Two of these pieces tie together the three runners under a model submersible.

Given, with positions in mm from the port end:
- The runners are 4 mm round rods, parallel and level, and cross at right angles below it at 5, 47 and 123.
- Its axis is to lie 3.05 mm above theirs.
- The joints are torch-brazed and need a gap of about 0.05 mm.
- On the forward one, the feet of a brace stand on top, nearly over the runners at 47 and 123, and press with up to 12.5 N each.
- The outermost runner hangs 42 mm beyond the next and puts about 1.2 N on its joint.
- Chlorinated water; painted after brazing.

The workshop needs 24 a year.

Two round rods that cross touch at a point, which is a poor brazed joint and lets the frame rock in its jig. I cut a hollow across the bar at each runner, 4 mm in diameter and 1 mm deep. The bar then sits astride the runner with the asked 0.05 mm for the braze, and the hollows also set the runners' spacing.

The bar is 4 mm stainless 316 rod, 128 mm long, so it extends 5 mm past the outer crossings. The hollows are made with a ball mill after sawing.

Cutting 1 mm away leaves 3 mm of height at the joint. The worst bending is at the 47 mm crossing: 1.2 N × 42 mm is 50 N·mm, about 13 MPa on the reduced section. The brace presses almost directly over the runners and adds little.

CAD program (CadQuery, mm):

```python
"""Crossbar. Coped where it crosses the runners, for the braze. Drawn upside down: x runs from the port end, and z points down to the runners."""

import cadquery as cq

FRAME_D = 4
SKID_Y = 38
OUTRIGGER_Y = 80
COPE = 1

CROSSBAR_L = OUTRIGGER_Y + SKID_Y + 10
COPES = [OUTRIGGER_Y + 5 - y for y in (OUTRIGGER_Y, SKID_Y, -SKID_Y)]

runners = (
    cq.Workplane("XZ")
    .pushPoints([(x, FRAME_D - COPE) for x in COPES])
    .circle(FRAME_D / 2)
    .extrude(FRAME_D, both=True)
)

result = cq.Workplane("YZ").circle(FRAME_D / 2).extrude(CROSSBAR_L).cut(runners)
```
